This link of a desktop robot arm pitches on the forearm and holds the drive that rolls the gripper. From the pitch axis, two 19.2 mm discs with M3 threads on a 14 mm circle have their outer faces 18.4 mm each side of centre; the roll drive's 6 mm shaft points forward on the centre line, and a 6 mm pin opposite it ends 18 mm behind the case's middle; the case is 24.7 mm wide and 32 long, or 35 over the 14 mm wide raised middles of its two faces, with its middle 39.6 mm ahead, and it reaches 35 mm to one side of the shaft and 10.2 to the other, with M2 holes 10.25 mm each side of centre, 29 mm from the shaft in front and 32.75 behind, and two plug sockets in its rear face 14 mm from the shaft. The gripper turns 62 mm ahead, the forearm behind is 15 mm deep each way and the wrist folds 90° against it; the drives stall at 2.9 N m, side covers fix 27.8 mm out at 14 and 39.5 mm ahead, the gripper's flat lead, 4 mm wide, runs forward under the left one 6.1 mm above the axis and must be held there, and the yearly need is 300.

The roll drive has to stand across the link, so I put its long end upward and let it drop in from above, shaft end first, without its disc. A 7 mm slot in the front wall passes the shaft.

The tail sticks out of the link, and its four screws need something to hold. Two ears on a 4 mm front wall take the front pair. Two more on gussets take the rear pair and leave the plug sockets open between them. The front wall ends 59.6 mm ahead, 2.4 mm short of the gripper. The rear ears start at 19.6 mm, so they clear the 15 mm deep forearm by 4.6 mm at 90°.

The fork's cheeks are 3.6 mm thick and 23 high. At stall one alone would have 9 MPa. I print the link lying in PLA, with the layers along the cheeks. Posts take the covers, and shallow pockets beside them lighten the walls.

The part in FreeCAD (millimetres):

```python
"""Wrist."""

import math
import FreeCAD as App
import Part
from FreeCAD import Vector

SIDES = (1, -1)
WRIST_SERVO_X = 39.6
SERVO_HEAD, SERVO_W = 10.2, 24.7
SERVO_FACE, SERVO_STEP, SERVO_RIB = 16, 14.5, 17.5  # half heights: screw faces, output end, raised middle
SERVO_RIB_W = 14
SERVO_RIB_X = (11, 34)
SERVO_HOLE_Y = 10.25
SERVO_HOLE_DRIVE = 29
SERVO_HOLE_BACK = 32.75
IDLER_PIN_Z = 18
DISC_Z = 18.4
DISC_CIRCLE = 14
M3_CLEAR = 3.2
M3_BORE = 6.2
M2_CLEAR = 2.4
M2_BORE = 4.4
M2_PILOT = 1.6
SERVO_SEAT = 18  # where the servo screws' heads bear
FIT, ROOM, LEAD_IN = 0.2, 0.2, 0.6  # a side in the servo pockets; round what mustn't touch; at mouths
POCKET_Y, POCKET_Z, MOUTH_Z = SERVO_W / 2 + FIT, SERVO_FACE + FIT, 14.2
CRUSH_FOOT, CRUSH_Z = 1, 12  # pointed crush ribs on a pocket's sides, one FIT high, that take up the printer's scatter
LAND_FOOT, LAND_TOP = 2, 1.2  # flat lands, one FIT high, that the servo screws clamp
LINK_Y, LINK_Z = 22, 15.6  # half width and half depth
BRIDGE_X, BRIDGE_Z, BRIDGE_FULL = 17.5, 11, 21
CHEEK = [(-4, 10.5), (-3, 11.5), (12, 11.5), (BRIDGE_FULL, LINK_Z)]
GROOVE_DEPTH = 1.8  # for the disc's centre screw
DISC_ROOM, SHAFT_SLOT = 20.2, 7
PORT_WINDOW_X, PORT_WINDOW_Y = (10.8, 19), 10.6
EAR_T, EAR_TOP, EAR_Y, EAR_FOOT_Y, EAR_FOOT_Z, GUSSET_Y = 4, 36, MOUTH_Z, 18.5, -12, 15
FRONT_GUSSET = [(EAR_TOP, SERVO_FACE + EAR_T), (EAR_TOP, SERVO_FACE), (LINK_Z, 7), (LINK_Z, SERVO_FACE + EAR_T)]
REAR_GUSSET_Z = -5
POST_D, POST_Y, POST_PILOT, POST_EDGE = 5, 27.8, 7.8, 0.3
CLIP_L, CLIP_T, CLIP_W, CLIP_SLOT = 4, 1.4, 4.8, 1.5  # a hook that keeps a bus lead in its lane, and that the cover shuts
WRIST_POSTS = (14, 39.5)
SIDE_RELIEF_Y, SIDE_RELIEF_Z, RELIEF_WEB = 16, 12, 4  # pockets under the covers
LANE_Z = 6.1
LANE_CLIPS = [(WRIST_POSTS[1], 1, 1)]


def frame(origin, x_dir, z_dir):
    """The placement of a plane with this x direction and normal."""
    return App.Placement(origin, App.Rotation(x_dir, z_dir.cross(x_dir), z_dir, "ZXY"))


XY = App.Placement()
XZ = frame(Vector(0, 0, 0), Vector(1, 0, 0), Vector(0, -1, 0))


def both_sides(half):
    """An outline that is symmetric about its first axis."""
    return [*half, *((u, -v) for u, v in reversed(half))]


def polygon(outline, z):
    points = [Vector(u, v, z) for u, v in outline]
    return Part.makePolygon(points + points[:1])


def prism(plane, outline, start, end):
    base = Part.Face(polygon(outline, min(start, end)))
    return base.extrude(Vector(0, 0, abs(end - start))).transformed(plane.toMatrix())


def side(outline, y0, y1):
    """An outline in x and z, extruded from y0 to y1."""
    return prism(XZ, outline, -y0, -y1)


def plan(outline, z0, z1):
    """An outline in x and y, extruded from z0 to z1."""
    return prism(XY, outline, z0, z1)


def block(x0, x1, y0, y1, z0, z1, on=XY):
    return prism(on, [(x0, y0), (x1, y0), (x1, y1), (x0, y1)], z0, z1)


def rounds(plane, spots, d, start, end):
    """Cylinders of one diameter, for holes."""
    return [Part.makeCylinder(d / 2, abs(end - start), Vector(u, v, min(start, end))).transformed(plane.toMatrix())
            for u, v in spots]


def side_rounds(spots, d, y0, y1):
    return rounds(XZ, spots, d, -y0, -y1)


def cut_all(shape, tools):
    for tool in tools:
        shape = shape.cut(tool)
    return shape


def polar(radius, degrees):
    return radius * math.cos(math.radians(degrees)), radius * math.sin(math.radians(degrees))


CENTRE = [(0, 0)]
FORK_HOLES = [polar(DISC_CIRCLE / 2, a) for a in (0, 90, 270)]
SERVO_7 = frame(Vector(WRIST_SERVO_X, 0, 0), Vector(0, 0, 1), Vector(1, 0, 0))


def beside(servo):
    """The plane along a servo's tail and output, with its normal across the servo."""
    turn = servo.Rotation
    return frame(servo.Base, turn.multVec(Vector(1, 0, 0)), turn.multVec(Vector(0, -1, 0)))


def athwart(servo):
    """The plane across a servo and along its output, with its normal toward the tail."""
    turn = servo.Rotation
    return frame(servo.Base, turn.multVec(Vector(0, 1, 0)), turn.multVec(Vector(1, 0, 0)))


def servo_spots(x):
    return [(x, s * SERVO_HOLE_Y) for s in SIDES]


def servo_screw_holes(servo, way, x, seat=SERVO_SEAT, out=40):
    return [*rounds(servo, servo_spots(x), M2_CLEAR, way * SERVO_STEP, way * seat),
            *rounds(servo, servo_spots(x), M2_BORE, way * seat, way * out)]


def servo_pocket(servo, x0, x1):
    """A 25.1 x 32.4 pocket for the 24.7 x 32 case: four crush ribs centre its sides, and four lands lie under the screws in its faces.
    A channel takes the raised middle of each face."""
    rib = [(-CRUSH_FOOT / 2, 0), (0, FIT), (CRUSH_FOOT / 2, 0)]
    land = [(-LAND_FOOT / 2, 0), (-LAND_TOP / 2, FIT), (LAND_TOP / 2, FIT), (LAND_FOOT / 2, 0)]
    quarter = [*((POCKET_Y - h, CRUSH_Z + u) for u, h in rib), (POCKET_Y, POCKET_Z), *((SERVO_HOLE_Y - u, POCKET_Z - h) for u, h in land)]
    return [
        prism(athwart(servo), both_sides([*quarter, *((-y, z) for y, z in reversed(quarter))]), x0, x1),
        block(SERVO_RIB_X[0] - ROOM, x1, -SERVO_RIB_W / 2 - ROOM, SERVO_RIB_W / 2 + ROOM, -SERVO_RIB - ROOM, SERVO_RIB + ROOM, servo),
    ]


def pocket_mouth(servo, x, way):
    """A lead-in round the pocket and onto its ribs, where it opens at x."""
    mouth = [polygon(both_sides([(s * (POCKET_Y + step), POCKET_Z + step) for s in SIDES]), x + way * step) for step in (-2 * FIT, LEAD_IN)]
    return Part.makeLoft(mouth, True, True).transformed(athwart(servo).toMatrix())


def rear_ears(servo, foot, back):
    """Two ears behind a standing servo, on gussets that leave its ports free."""
    ears = []
    for s in SIDES:
        ears.append(block(PORT_WINDOW_X[1], EAR_TOP, s * (SERVO_RIB_W / 2 + ROOM), s * GUSSET_Y, -SERVO_FACE - EAR_T, -SERVO_FACE, servo))
        gusset = [(EAR_TOP, -SERVO_FACE - EAR_T), (EAR_TOP, -SERVO_FACE + 1), (foot, REAR_GUSSET_Z), (foot, back)]
        ears.append(prism(beside(servo), gusset, s * PORT_WINDOW_Y, s * GUSSET_Y))
    return ears


def front_ears(link, servo):
    """The wall and two ears in front of a standing servo; its shaft passes between them."""
    wall = both_sides([(EAR_FOOT_Z, EAR_FOOT_Y), (LINK_Z, EAR_FOOT_Y), (EAR_TOP, EAR_Y)])
    ears = [prism(servo, wall, SERVO_FACE, SERVO_FACE + EAR_T)]
    for s in SIDES:
        ears.append(prism(beside(servo), FRONT_GUSSET, s * POCKET_Y, s * EAR_Y))
    link = link.multiFuse(ears).removeSplitter()
    return link.cut(block(0, EAR_TOP, -SHAFT_SLOT / 2, SHAFT_SLOT / 2, 0, SERVO_FACE + EAR_T, servo))


def head_socket(link, servo, window):
    """Takes a servo output end first, without its disc, down to a stop."""
    return cut_all(link, [
        *servo_pocket(servo, -SERVO_HEAD, EAR_TOP + 2),
        pocket_mouth(servo, EAR_TOP - LEAD_IN, 1),
        block(-SHAFT_SLOT / 2, EAR_TOP, -SHAFT_SLOT / 2, SHAFT_SLOT / 2, -IDLER_PIN_Z - ROOM, SERVO_RIB + ROOM, servo),
        *rounds(servo, CENTRE, DISC_ROOM, 0, SERVO_FACE + 10),
        block(*PORT_WINDOW_X, -PORT_WINDOW_Y, PORT_WINDOW_Y, window, 0, servo),
        *servo_screw_holes(servo, -1, SERVO_HOLE_BACK),
    ])


def fork(link):
    """Two cheeks that spring over a servo's discs and take three screws each."""
    tip = CHEEK[0][0]
    link = link.multiFuse([side(both_sides(CHEEK), s * DISC_Z, s * LINK_Y) for s in SIDES]).removeSplitter()
    for s in SIDES:
        link = link.cut(plan([(tip, s * DISC_Z), (tip + LEAD_IN, s * DISC_Z), (tip, s * (DISC_Z + LEAD_IN))], -LINK_Z, LINK_Z))
    return cut_all(link, [
        *side_rounds(FORK_HOLES, M3_CLEAR, -LINK_Y, LINK_Y),
        *side_rounds(CENTRE, M3_BORE, -DISC_Z - GROOVE_DEPTH, DISC_Z + GROOVE_DEPTH),
        block(tip, 0, -DISC_Z - GROOVE_DEPTH, DISC_Z + GROOVE_DEPTH, -M3_BORE / 2, M3_BORE / 2),
    ])


def posts(link, spots, foot=LINK_Y):
    """Posts that locate a cover on each side and take its screws."""
    edge = POST_Y - POST_EDGE
    for s in SIDES:
        out = Vector(0, s, 0)
        for x, z in spots:
            post = Part.makeCylinder(POST_D / 2, edge - foot, Vector(x, s * foot, z), out)
            post = post.fuse(Part.makeCone(POST_D / 2, POST_D / 2 - POST_EDGE, POST_EDGE, Vector(x, s * edge, z), out))
            link = link.fuse(post)
        link = cut_all(link, side_rounds(spots, M2_PILOT, s * (POST_Y - POST_PILOT), s * POST_Y))
    return link.removeSplitter()


def lead_clip(foot, out, mouth):
    """A finger that keeps a flat lead on the wall at foot; the lead is laid in sideways."""
    half, top = CLIP_W / 2, CLIP_SLOT + CLIP_T
    tip, lip = half + LEAD_IN, CLIP_SLOT + LEAD_IN
    finger = [(-half - CLIP_T, 0), (-half, 0), (-half, CLIP_SLOT), (half, CLIP_SLOT), (tip, lip), (tip, top), (-half - CLIP_T, top)]
    return prism(frame(foot, mouth, mouth.cross(out)), finger, -CLIP_L / 2, CLIP_L / 2)


def lane_clips(link):
    for x, y, z in LANE_CLIPS:
        link = link.fuse(lead_clip(Vector(x, y * LINK_Y, z * LANE_Z), Vector(0, y, 0), Vector(0, 0, z)))
    return link.removeSplitter()


def on_axis(xs):
    return [(x, 0) for x in xs]


def window(x0, x1, z, corner=3):
    return both_sides([(x0, z - corner), (x0 + corner, z), (x1 - corner, z), (x1, z - corner)])


def side_reliefs(link, servo, post, skin=LINK_Y):
    """Pockets in the walls beside a standing servo, on each side of the cover's post."""
    x = servo.Base.x
    for s in SIDES:
        for x0, x1 in ((x - SERVO_FACE + 1, post - RELIEF_WEB), (post + RELIEF_WEB, x + SERVO_FACE - RELIEF_WEB)):
            link = link.cut(side(window(x0, x1, SIDE_RELIEF_Z, 2), s * SIDE_RELIEF_Y, s * skin))
    return link


def roll_housing(servo, back):
    """A forked link that holds a roll servo standing across it."""
    link = side(both_sides([(BRIDGE_X, BRIDGE_Z), (BRIDGE_FULL, LINK_Z), (servo.Base.x + SERVO_FACE, LINK_Z)]), -LINK_Y, LINK_Y)
    link = fork(link)
    link = link.multiFuse(rear_ears(servo, LINK_Z, back)).removeSplitter()
    link = front_ears(link, servo)
    return cut_all(link, servo_screw_holes(servo, 1, SERVO_HOLE_DRIVE))


wrist = roll_housing(SERVO_7, -SERVO_FACE - EAR_T)
wrist = head_socket(wrist, SERVO_7, BRIDGE_X - WRIST_SERVO_X)
wrist = side_reliefs(wrist, SERVO_7, WRIST_POSTS[1])
wrist = posts(wrist, on_axis(WRIST_POSTS))
wrist = lane_clips(wrist)

result = wrist
Part.show(result)
```
